Slag from a cutting table falls into long drawers that roll out to the rear. This part is the track for the front roller on one side of a drawer.

- It lies on three level steel tubes, each 100 mm wide, centred at -1602, 0 and +1602 mm along the track. It is fixed to them.
- The roller is 60 mm in diameter and 16 mm wide. The track must also guide it sideways, with about 2 mm of play at its outer face.
- The running surface may lie up to 6 mm above the tubes.
- A stop may be fitted at either end, with two M6 screws from the outside, 22 mm above the tubes, at 1611.4 and 1633.4 mm from the middle.
- One roller brings 466 N, anywhere along the track.
- Hot slag and dust get in. 800 a year are needed.

Carrying and guiding a roller takes a floor and a wall, so I use 40 x 40 x 4 mm angle in S235, sawn to 3294 mm. It ends 5 mm inside the outer faces of the end tubes and is welded to all three.

Rolled angle has a radius of about 6 mm in its inner corner, and the model shows it. With 2 mm of play, the outer 4 mm of a square-edged roller would stand over that radius and ride up to 1.5 mm high on it, not flat on the floor. So I ask the roller's designer for a bevel of 6 mm at 45 degrees on its outer edge. That leaves 10 mm of tread, and clears the radius even when the roller touches the wall. A stop that sits in the corner needs the same bevel on its edge there, which I ask of the stop's designer. Neither has its bevel yet, and both must get it before this is made.

With the roller midway between tubes, 466 N x 1502 mm / 4 = 175 N m. On a section modulus of about 1550 mm³ this is 113 MPa. An open angle also twists, which adds to it, but S235 leaves room.

Two 6.6 mm holes at each end take the stop's screws. Every runner has both pairs, drilled in one jig, so that any runner fits any place.

The model, in CadQuery:

```python
"""Pan runner."""

import cadquery as cq

SIDES = (1, -1)


def row(count, pitch, middle=0):
    return [middle + (k - (count - 1) / 2) * pitch for k in range(count)]


SHEET = 1.9
CLEAR = {3: 3.4, 4: 4.5, 5: 5.5, 6: 6.6, 8: 9}  # ISO 273
LEG = 100
LEG_YS = (76, 1678, 3280)
LOWER_Z = 205
DUCT_Z = LOWER_Z + LEG
DRAWER_Y = 120
DRAWER_L = 1190
DRAWER_END = DRAWER_Y + 3 * DRAWER_L
ROLLER_D = 60
AXLE = 25
RUNNER = 40
RUNNER_T = 4
RUNNER_ROOT = 6  # inner radius of the rolled angle; roller and stop need a 6 mm bevel to clear it
RUNNER_L = LEG_YS[2] - LEG_YS[0] + LEG - 10
AXLE_ATS = [(DRAWER_Y - SHEET - AXLE / 2, DUCT_Z + RUNNER_T + ROLLER_D / 2), (DRAWER_END - AXLE / 2, ROLLER_D / 2)]  # in the runners, on the floor
DRAWER_STOP, DRAWER_TRAVEL = (16, 40, 36), 2 * (LEG_YS[1] - AXLE_ATS[0][0])
DRAWER_STOP_Y = (DRAWER_TRAVEL + ROLLER_D + DRAWER_STOP[1]) / 2  # from a runner's middle
DRAWER_STOP_SCREW_D, DRAWER_STOP_SCREW_L = 6, 16
DRAWER_STOP_SCREWS = [(s * DRAWER_STOP_Y + y, RUNNER_T + DRAWER_STOP[2] / 2) for s in SIDES for y in row(2, 22)]  # y, z

screw_holes = (
    cq.Workplane("YZ")
    .pushPoints(DRAWER_STOP_SCREWS)
    .circle(CLEAR[DRAWER_STOP_SCREW_D] / 2)
    .extrude(DRAWER_STOP_SCREW_L)
)

runner = (
    cq.Workplane("XZ")
    .moveTo(0, 0)
    .lineTo(RUNNER, 0)
    .lineTo(RUNNER, RUNNER_T)
    .lineTo(RUNNER_T + RUNNER_ROOT, RUNNER_T)
    .tangentArcPoint((RUNNER_T, RUNNER_T + RUNNER_ROOT), relative=False)
    .lineTo(RUNNER_T, RUNNER)
    .lineTo(0, RUNNER)
    .close()
    .extrude(RUNNER_L / 2, both=True)
    .cut(screw_holes)
)

result = runner
```
